A cover closes the inlet and exhaust valve rooms on top of one head of a vacuum pump. From the centre of its face on the head, six M4 screws stand at (±38, ±16.5) and (0, ±16.5). The rooms lie either side of x = 0, inlet at −X, each from x = 2 to 39 and up to 18.3 mm either way in y, and pass round the screws. A 1 mm rubber gasket seals them from each other and from the room. Two pipes to the other head enter from +Y at x = ±19, z = 11, with 11.04 mm spigots 6 mm long and shoulders at y = 22.4. A G1/4 fitting screws in from each side along X, also at z = 11. Suction reaches 90 kPa, the gas is dry air, and we make 3,000 a year.

Two closed rooms with openings on three sides suit a die casting, with slides for the side holes. I use A380 and machine only the face, ports and sockets.

A 4 mm wall parts inlet from exhaust. The body is 88 × 46 mm and 14 mm high, but a G1/4 thread centred at z = 11 reaches z = 17.6. So a 17.6 mm boss round each thread runs into a 30 mm dome, 20 mm high, and the screws keep the low level around them.

The gasket lies in a recess 0.8 mm deep. The rim round it meets the head and stops the squeeze at 20%, whatever the screw torque. The sockets are reamed to 11.00 mm, which gives the spigots 0.04 mm of press. Each port has a spot face 19 mm wide for its sealing washer, because the drafted side wall isn't square to the thread.

The part in CadQuery (millimetres):

```python
"""Front cover."""

import math

import cadquery as cq

DRAFT = 1.5
CORE_DRAFT = 3
STOCK = 0.4
G14 = 13.16
TAP_DRILL = {G14: 11.8}


def four(x, y):
    return [(x, y), (-x, y), (-x, -y), (x, -y)]


GASKET_SEAT = (85, 43.6, 3.2)
GASKET_DEPTH = 0.8
COVER_L, COVER_W, COVER_H = 88, 46, 14
DOME_X, DOME_D, DOME_H, WAIST = 19, 30, 20, 14
ROOM = [(2, 10), (8, 16), (30, 16), (36, 10)]
COVER_SCREWS = [*four(38, 16.5), (0, 16.5), (0, -16.5)]
PORT_Z, PORT_BOSS, PORT_FACE, PORT_THREAD = 11, 17.6, 43.4, 11
PIPE_FACE = 22.4
PIPE_SOCKET = 11


def level(z):
    return cq.Workplane("XY", origin=(0, 0, z))


def round_end(body, edge):
    return body.faces(">Z").edges().fillet(edge)


def cast(z, sketch, height, edge, draft=DRAFT):
    """Extrudes the sketch with draft and rounds its far edge."""
    return round_end(level(z).placeSketch(sketch).extrude(height, taper=draft), edge)


def rounded(length, width, radius):
    return cq.Sketch().rect(length, width).vertices().fillet(radius)


DOMES = [(-DOME_X, 0), (DOME_X, 0)]
SOCKETS = [(x, PORT_Z) for x, _ in DOMES]


def window(half):
    """The outline of a valve room on the +X side; it passes round the cover's screws."""
    points = [(x, -y) for x, y in half] + half[::-1]
    return cq.Sketch().polygon([*points, points[0]]).vertices().fillet(1.6)


def dome_outline(z, inset=0.0):
    """Two round domes joined by a waist, with 3 mm fillets between them."""
    r, y, blend = DOME_D / 2 - inset, WAIST / 2 - inset, 3 + inset
    reach = math.sqrt((r + blend) ** 2 - (y + blend) ** 2)
    x = DOME_X - reach
    tx = DOME_X - reach * r / (r + blend)
    ty = (y + blend) * r / (r + blend)
    return (
        level(z)
        .moveTo(-x, -y)
        .lineTo(x, -y)
        .tangentArcPoint((tx, -ty), relative=False)
        .threePointArc((DOME_X + r, 0), (tx, ty))
        .tangentArcPoint((x, y), relative=False)
        .lineTo(-x, y)
        .tangentArcPoint((-tx, ty), relative=False)
        .threePointArc((-DOME_X - r, 0), (-tx, -ty))
        .tangentArcPoint((-x, -y), relative=False)
        .close()
        .val()
    )


def cover_casting():
    body = cast(-STOCK, rounded(COVER_L, COVER_W, 3), COVER_H + STOCK, 1)

    inset = (DOME_H - COVER_H) * math.tan(math.radians(CORE_DRAFT))
    domes = cq.Solid.makeLoft([dome_outline(COVER_H), dome_outline(DOME_H, inset)], True)
    body = body.union(round_end(cq.Workplane(obj=domes), 0.8))
    foot = cq.selectors.BoxSelector((-36, -17, COVER_H - 0.1), (36, 17, COVER_H + 0.1))
    body = body.edges(foot).fillet(0.8)

    # the port bosses end in the drafted walls
    bosses = (
        cq.Workplane("YZ", origin=(0, 0, PORT_Z))
        .circle(PORT_BOSS / 2)
        .extrude(COVER_L / 2, both=True)
        .union(cq.Workplane("XZ").pushPoints(SOCKETS).circle(PORT_BOSS / 2).extrude(-COVER_W))
    )
    walls = level(-STOCK).rect(COVER_L, COVER_W).extrude(DOME_H + STOCK, taper=DRAFT)
    body = body.union(bosses.intersect(walls))

    # inlet and exhaust rooms
    room = cast(-STOCK, window(ROOM), COVER_H - 2.5, 0.8, CORE_DRAFT)
    body = body.cut(room).cut(room.mirror("YZ"))

    height = DOME_H - COVER_H + 2.5
    radius = DOME_D / 2 - 2.5
    dome_room = cq.Workplane(
        obj=cq.Solid.makeCone(
            radius,
            radius - height * math.tan(math.radians(CORE_DRAFT)),
            height,
            cq.Vector(-DOME_X, 0, COVER_H - 5),
            cq.Vector(0, 0, 1),
        )
    ).union(
        level(COVER_H - 5)
        .center(-(DOME_X + 3) / 2, 0)
        .slot2D(DOME_X - 3, WAIST - 6)
        .extrude(height, taper=CORE_DRAFT)
    )
    dome_room = round_end(dome_room, 0.8)
    body = body.cut(dome_room).cut(dome_room.mirror("YZ"))

    depth = COVER_H + STOCK
    for x, y in COVER_SCREWS:
        pin = cq.Solid.makeCone(
            4.9 / 2, 4.9 / 2 - depth / 50, depth, cq.Vector(x, y, -STOCK), cq.Vector(0, 0, 1)
        )
        body = body.cut(cq.Workplane(obj=pin))
    return body


def make_rear_cover():
    pipe_face = cq.Workplane("XZ", origin=(0, PIPE_FACE, 0))
    return (
        cover_casting()
        .cut(level(0).rect(2 * COVER_L, 2 * COVER_W).extrude(-5))
        .cut(level(0).placeSketch(rounded(*GASKET_SEAT)).extrude(GASKET_DEPTH))
        .cut(pipe_face.pushPoints(SOCKETS).circle(14 / 2).extrude(-1))
        .cut(pipe_face.pushPoints(SOCKETS).circle(PIPE_SOCKET / 2).extrude(13))
    )


port_face = cq.Workplane("YZ", origin=(PORT_FACE, 0, PORT_Z))
port = (
    port_face.circle(19 / 2)
    .extrude(1)
    .union(port_face.circle(G14 / 2).extrude(-PORT_THREAD))  # ISO 228 G1/4
    .union(port_face.circle(TAP_DRILL[G14] / 2).extrude(-15))
)
cover = make_rear_cover().cut(port).cut(port.mirror("YZ"))

result = cover
```
